Design the turning member of a revolving lathe centre, 4,000 a year, which runs in the 60° centre hole of the work at up to 5,000 rpm and carries 6,200 N sideways at 8 mm behind its apex and 5,000 N along its axis. Measured from the apex, it passes a 30.8 mm cap bore from 44.5 and a 30 mm lip seal at 51 to 56 in a 38 mm pocket; it carries a pressed roller-bearing ring, 25 bore with a 30 mm front rib, at 61.5 to 73.5 (load centre 70), a 25.2 bore spacer to 86, a 20 bore thrust washer to 89, and needles of 12 bore at 118 to 128. The surrounding bore narrows from 19.5 at 98.2 to 16.5 at 106.7 and stays open to 132. Tool room limits it to 26 mm diameter at 25 and 33 at 40, it must stay captive if the pressed ring slips, and toolrooms will regrind the point.

Point and needle raceway both need a hard surface, so the whole piece is 100Cr6, turned from annealed bar, hardened through to 58 to 62 HRC and ground.

The 60° tip stops at 18.5 mm diameter. A 32° cone takes over and is 23.6 mm across at 25, where the tip's own cone would be 28.9. The 30 mm land behind it serves the seal. A 34 mm flange, 1 mm behind the seal, cannot pass the cap. The 29 mm collar pushes the bearing ring inside its 30 mm rib, clear of the cage.

Toward the tail I avoid sharp steps: a 30° ramp with a 5 mm blend leads to the 20 mm seat, then a cone of 10° a side to the 12 mm journal. Notches aside, the front of the 20 mm seat is worst, at 7.25 kN × 37.3 mm / 785 mm³ = 345 MPa. Undercuts at flange and collar let the wheel run out, and a centre hole in the tail supports turning and grinding.

The model, in FreeCAD:

```python
"""Spindle."""

from math import radians, sin, tan

import FreeCAD as App
import Part
from FreeCAD import Vector

ROLLER_BORE = 25
THRUST_BORE = 20
MID_BORE = 12
NEEDLE_W = 10
RING_TIGHT = 0.012
EDGE = 0.3  # broken edges
ROLLER_Z = 9.5
MID_Z = 66
TIP_ANGLE, TIP_D = 60, 18.5  # for DIN 332 centre holes
TIP_LAND_D = 0.6  # the wheel leaves a land at the apex
NOSE_ANGLE, NOSE_D, POINT_OUT = 32, 30, 44.5
FLANGE_D, FLANGE_T = 34, 2  # keeps the spindle captive behind seal and cap
COLLAR_D, COLLAR_L = 29, 2.5  # bears on the inner ring, clear of the roller cage
UNDERCUT_W, UNDERCUT_H, UNDERCUT_R = 2.5, 0.3, 0.6  # DIN 509 form E
JOURNAL_L, BLEND_R = 18.5, 5
RAMP_ANGLE, LEAD_ANGLE, TAIL_ANGLE = 30, 15, 10  # steps, lead-ins and the conical tail
OVERRUN = 1  # of the journal past each end of the needle bearing
CENTRE_D, CENTRE_PILOT_D, CENTRE_L = 5.3, 2.5, 5  # centre hole DIN 332 A 2.5 in the tail
CAP_OUT = 7.5
DRILL_ANGLE = 118


def cone_l(large_d, small_d, half_angle):
    """Length of a cone between two diameters."""
    return (large_d - small_d) / 2 / tan(radians(half_angle))


LEAD_L = cone_l(2 * EDGE, 0, LEAD_ANGLE)
RUN_OUT_Z = MID_Z + NEEDLE_W + OVERRUN
TIP_LAND_Z = cone_l(TIP_LAND_D, 0, TIP_ANGLE / 2)
TIP_Z = cone_l(TIP_D, 0, TIP_ANGLE / 2)
NOSE_Z = TIP_Z + cone_l(NOSE_D, TIP_D, NOSE_ANGLE / 2)
MOUTH_Z = POINT_OUT + CAP_OUT
COLLAR_Z = MOUTH_Z + ROLLER_Z
FLANGE_END_Z = COLLAR_Z - COLLAR_L
FLANGE_Z = FLANGE_END_Z - FLANGE_T
JOURNAL_D = ROLLER_BORE + RING_TIGHT
JOURNAL_END_Z = COLLAR_Z + JOURNAL_L
WASHER_SEAT_Z = JOURNAL_END_Z + cone_l(JOURNAL_D, THRUST_BORE, RAMP_ANGLE)
MID_JOURNAL_Z = MOUTH_Z + MID_Z - OVERRUN
WASHER_SEAT_END_Z = MID_JOURNAL_Z - cone_l(THRUST_BORE, MID_BORE, TAIL_ANGLE)
TAIL_Z = MOUTH_Z + RUN_OUT_Z + LEAD_L


def half_section(*corners):
    """The face of a turned shape, from corners (diameter, z) or (diameter, z, fillet radius)."""
    points = [Vector(d / 2, 0, z) for d, z, *_ in corners]
    edges = []
    start = points[0]
    for i in range(1, len(points)):
        point = points[i]
        radius = corners[i][2:]
        if radius:
            r = radius[0]
            back = (points[i - 1] - point).normalize()
            ahead = (points[(i + 1) % len(points)] - point).normalize()
            half_angle = back.getAngle(ahead) / 2
            arc_start = point + back * (r / tan(half_angle))
            arc_middle = point + (back + ahead).normalize() * (r / sin(half_angle) - r)
            arc_end = point + ahead * (r / tan(half_angle))
            edges.append(Part.LineSegment(start, arc_start).toShape())
            edges.append(Part.Arc(arc_start, arc_middle, arc_end).toShape())
            start = arc_end
        else:
            edges.append(Part.LineSegment(start, point).toShape())
            start = point
    edges.append(Part.LineSegment(start, points[0]).toShape())
    return Part.Face(Part.Wire(edges))


def undercut(d, z, side):
    """Corners from a diameter into the undercut at a shoulder further along z; side is 1 in a bore, -1 on a shaft."""
    root_d = d + 2 * side * UNDERCUT_H
    return [(d, z - UNDERCUT_W), (root_d, z - UNDERCUT_W + LEAD_L), (root_d, z, UNDERCUT_R)]


root_d = JOURNAL_D - 2 * UNDERCUT_H
spindle = half_section(
    # point, relief cone and seal land
    (0, TIP_LAND_Z), (TIP_LAND_D, TIP_LAND_Z), (TIP_D, TIP_Z), (NOSE_D, NOSE_Z),
    # flange and collar
    *undercut(NOSE_D, FLANGE_Z, -1),
    (FLANGE_D - 2 * EDGE, FLANGE_Z), (FLANGE_D, FLANGE_Z + EDGE),
    (FLANGE_D, FLANGE_END_Z - EDGE), (FLANGE_D - 2 * EDGE, FLANGE_END_Z),
    (COLLAR_D, FLANGE_END_Z, UNDERCUT_R), (COLLAR_D, COLLAR_Z),
    # front journal, blended into the seat of the thrust washer
    (root_d, COLLAR_Z, UNDERCUT_R), (root_d, COLLAR_Z + UNDERCUT_W - LEAD_L),
    (JOURNAL_D, COLLAR_Z + UNDERCUT_W), (JOURNAL_D, JOURNAL_END_Z),
    (THRUST_BORE, WASHER_SEAT_Z, BLEND_R), (THRUST_BORE, WASHER_SEAT_END_Z),
    # conical tail and needle journal
    (MID_BORE, MID_JOURNAL_Z), (MID_BORE, TAIL_Z - LEAD_L), (MID_BORE - 2 * EDGE, TAIL_Z),
    # centre hole for turning and grinding
    (CENTRE_D, TAIL_Z), (CENTRE_PILOT_D, TAIL_Z - cone_l(CENTRE_D, CENTRE_PILOT_D, TIP_ANGLE / 2)),
    (CENTRE_PILOT_D, TAIL_Z - CENTRE_L),
    (0, TAIL_Z - CENTRE_L - cone_l(CENTRE_PILOT_D, 0, DRILL_ANGLE / 2)),
).revolve(Vector(0, 0, 0), Vector(0, 0, 1), 360)

result = spindle
Part.show(result)
```
